- Holds the eye of a gas spring at its distance from an aluminium cheek, on the camera lift of a sewer crawler. Both ends of each spring have one. Without it the spring's tube would rub on the upper cheek.
- Datum: the cheek's outer face. A 6.1 mm recess in it takes the end of a shoulder screw.
- The screw's 6 mm shoulder passes through spacer and eye; its head starts at 11.2 mm.
- The eye is zinc at the spring's tube and chromed steel at its rod, 12 mm across and 6 mm wide. Its near face belongs at 5.0 mm.
- The spring's 100 N acts across the screw and is carried by the shoulder. The spacer takes only light side thrust, while the eye swings to and fro as the lift moves.
- Sewer water, grit, no lubrication.
- 240 a year.

The position of the eye sets the length at 5 mm. Spacer and eye together fill 11.0 of the 11.2 mm under the screw's head, so the eye can swing with 0.2 mm of play however tight the screw is.

It carries almost nothing, so water decides the material: 303 stainless, turned and parted off the bar, then passivated. Plain steel would rust onto the shoulder.

The bore is 6.2 mm, to slip over the shoulder freely. The outside is 10 mm, less than the eye, so no rim stands out to catch dirt. With 0.2 mm chamfers on all edges, each end keeps a flat ring from 6.6 to 9.6 mm. That ring lies wholly outside the 6.1 mm recess, so the spacer rests on solid cheek.

The model, in CadQuery:

```python
"""Strut spacer."""

import cadquery as cq

CHEEK_Y = 27
CHEEK_T = 8
STRUT_Y = 43

bore = 6.2
outside = 10
length = STRUT_Y - 3 - CHEEK_Y - CHEEK_T

tube = (
    cq.Workplane("XY")
    .circle(outside / 2)
    .circle(bore / 2)
    .extrude(length)
    .edges("%CIRCLE")
    .chamfer(0.2)
)

result = tube
```
